This cap closes the lower end of a vacuum valve's air cylinder and houses its end lock. Heights are from the lid below, radii from the rod's axis.

- Bush flange, 38 mm across, 4 mm high; above it a 25×33×6 mm lip seal round the rod.
- Barrel: bore 80 mm, from height 40 mm, O-ring 77×2 mm; piston down to 50 mm.
- Four M8 screws, lid to barrel, 75 mm square.
- Rod collar, 35 mm, rising from 12.5 mm.
- Right, height 24 mm: hardened 20 mm bolt with lip seal; its 22.4 mm flange stops at radius 33 mm. M24×1 plug from 39.5 mm; its 26.5×2 mm head ends at 47.5 mm.
- Rear, radius 47.5 mm: pilot valve; port at height 20 mm, M4 screws at 12 mm, ±14 mm sideways.
- Air to 0.7 MPa draws the bolt back against 26 N; locked, it pushes up with 4.6 kN.
- 120 a year.

Rod seal, barrel joint, lock and air supply all meet in this cap, so it is one block of 6061-T6, turned and milled. It is 95 mm square, which puts its sides at the 47.5 mm that plug and pilot valve need.

- A 36 mm pocket gives the collar 0.5 mm all round. Its floor, 12 mm up, leaves 2 mm over the rod seal.
- An 8 mm spigot enters the barrel and stays 2 mm short of the piston. Its groove squeezes the O-ring from 2 to 1.5 mm.
- The bolt's bore widens from 20 to 23 mm, and this step stops the flange. A cone at the step leads in the lip seal. The bore is hard anodised, because hardened steel slides in it.
- The 5 mm air way narrows to 3 mm before the pocket. The bolt draws back at 26 N / 314 mm² = 0.08 MPa, and the choke slows the pressure's rise so that the bolt is clear before the piston loads it.

The model, in CadQuery:

```python
"""Bottom cap."""

import math
import cadquery as cq


def corners(x, y):
    return [(x / 2, y / 2), (-x / 2, y / 2), (-x / 2, -y / 2), (x / 2, -y / 2)]


def tan(angle):
    return math.tan(math.radians(angle))


PITCH = {3: 0.5, 4: 0.7, 5: 0.8, 6: 1, 8: 1.25, 10: 1.5, 12: 1.75, 16: 2}
CLEAR = {3: 3.4, 4: 4.5, 5: 5.5, 6: 6.6, 8: 9, 10: 11, 12: 13.5}
SLIP = 0.1
GROOVE_WIDTH = 1.35
LID_Z, LID_T = 994.5, 19.5
CYLINDER_Z = LID_Z + LID_T
CAP_W, CAP_H, CAP_CORNER, BARREL_BORE = 95, 40, 5, 80
LOBES = corners(75, 75)
ROD_D = 25
BUSH_FLANGE_D, BUSH_FLANGE_LENGTH = 38, 4
ROD_SEAL_D, ROD_SEAL_LENGTH = 33, 6
CAP_SPIGOT = 8
CAP_POCKET = 36
CAP_FLOOR = 12
CAP_RING_BORE, CAP_RING_CORD = 77, 2
BOTTOM_CAP_SCREW = 8
ROD_SHOULDER_Z, LOCK_SHIM, LOCK_PLAY = CYLINDER_Z + CAP_FLOOR, 0.5, 0.5  # the shim is chosen to give this play under the bolt
LOCK_COLLAR_Z = ROD_SHOULDER_Z + LOCK_SHIM
LOCK_HEAD_LENGTH = 6
LOCK_NOSE_D = 10
LOCK_BOLT_D, LOCK_BOLT_LENGTH = 20, 14.5
LOCK_FLANGE_LENGTH = 2
LOCK_STROKE = 4.5
LOCK_Z, LOCK_BOLT_X = LOCK_COLLAR_Z + LOCK_HEAD_LENGTH + LOCK_PLAY + LOCK_NOSE_D / 2, CAP_POCKET / 2 + 0.5
LOCK_STOP_X = LOCK_BOLT_X + LOCK_BOLT_LENGTH
LOCK_PLUG_X = LOCK_STOP_X + LOCK_FLANGE_LENGTH + LOCK_STROKE
LOCK_SEAL_LEAD = 0.6
LOCK_PLUG_D, LOCK_PLUG_PITCH, LOCK_PLUG_LENGTH = 24, 1, 6
LOCK_PLUG_HEAD_D = 27
MAIN_PILOT_HOLES = [(-14, -8), (14, -8)]
MAIN_PILOT_SCREW = 4
AIR_WAY = 5
AIR_CHOKE_D = 3
AIR_CHOKE_END = 24


def tap(size, face, depth, at):
    """A blind thread from the face, with its core hole two and a half pitches deeper."""
    pitch = PITCH[size]
    thread = face.pushPoints(at).circle(size / 2).extrude(depth)
    core = face.pushPoints(at).circle(round(size - pitch, 1) / 2).extrude(depth + 2.5 * pitch)
    return thread.union(core)


def groove_width(cord):
    return round(GROOVE_WIDTH * cord, 1)


def cylinder_cap():
    """The square block with its grooved spigot and its pocket, from the lid toward the barrel."""
    spigot, top = (BARREL_BORE - SLIP) / 2, CAP_H + CAP_SPIGOT
    groove, middle, half = CAP_RING_BORE / 2, CAP_H + CAP_SPIGOT / 2, groove_width(CAP_RING_CORD) / 2
    square = cq.Workplane("XY").rect(CAP_W, CAP_W).extrude(CAP_H).edges("|Z").chamfer(CAP_CORNER)
    rim = (
        cq.Workplane("XZ")
        .polyline([
            (0, CAP_H),
            (spigot, CAP_H),
            (spigot, middle - half),
            (groove, middle - half),
            (groove, middle + half),
            (spigot, middle + half),
            (spigot, top - 1),
            (spigot - 0.6, top),
            (0, top),
        ])
        .close()
        .revolve(360, (0, 0, 0), (0, 1, 0))
    )
    pocket = cq.Workplane("XY", origin=(0, 0, CAP_FLOOR)).circle(CAP_POCKET / 2).extrude(top - CAP_FLOOR)
    return square.union(rim).cut(pocket)


# rod bore, with the seats of the bush flange and the seal
rod_bore = (
    cq.Workplane("XY")
    .circle((ROD_D + 0.5) / 2).extrude(CAP_H)
    .union(cq.Workplane("XY").circle(BUSH_FLANGE_D / 2).extrude(BUSH_FLANGE_LENGTH + SLIP))
    .union(cq.Workplane("XY").circle(ROD_SEAL_D / 2).extrude(BUSH_FLANGE_LENGTH + ROD_SEAL_LENGTH))
)
screw_holes = cq.Workplane("XY").pushPoints(LOBES).circle(CLEAR[BOTTOM_CAP_SCREW] / 2).extrude(CAP_H)

# air way and pilot screws, from the rear face inward
rear = cq.Workplane("XZ", origin=(0, CAP_W / 2, CAP_H / 2))
air_way = rear.circle(AIR_WAY / 2).extrude(CAP_W / 2 - AIR_CHOKE_END)
air_choke = rear.circle(AIR_CHOKE_D / 2).extrude(CAP_W / 2)  # the bolt is back before the pressure has risen enough to load it
pilot_threads = tap(MAIN_PILOT_SCREW, rear, 10, MAIN_PILOT_HOLES)

# lock bore along x: bolt, seal lead, plug core, plug thread and plug head
bolt = LOCK_BOLT_D / 2
plug_core = (LOCK_PLUG_D - LOCK_PLUG_PITCH) / 2
thread_x = LOCK_PLUG_X - 1.5 * LOCK_PLUG_PITCH
head_x = LOCK_PLUG_X + LOCK_PLUG_LENGTH
lock_bore = (
    cq.Workplane("XY", origin=(0, 0, LOCK_Z - CYLINDER_Z))
    .polyline([
        (0, 0),
        (0, bolt),
        (LOCK_STOP_X - LOCK_SEAL_LEAD * tan(60), bolt),
        (LOCK_STOP_X, bolt + LOCK_SEAL_LEAD),
        (LOCK_STOP_X, plug_core),
        (thread_x, plug_core),
        (thread_x, LOCK_PLUG_D / 2),
        (head_x, LOCK_PLUG_D / 2),
        (head_x, LOCK_PLUG_HEAD_D / 2),
        (CAP_W, LOCK_PLUG_HEAD_D / 2),
        (CAP_W, 0),
    ])
    .close()
    .revolve(360, (0, 0, 0), (1, 0, 0))
)

result = (
    cylinder_cap()
    .cut(rod_bore)
    .cut(screw_holes)
    .cut(air_way)
    .cut(air_choke)
    .cut(pilot_threads)
    .cut(lock_bore)
)
```
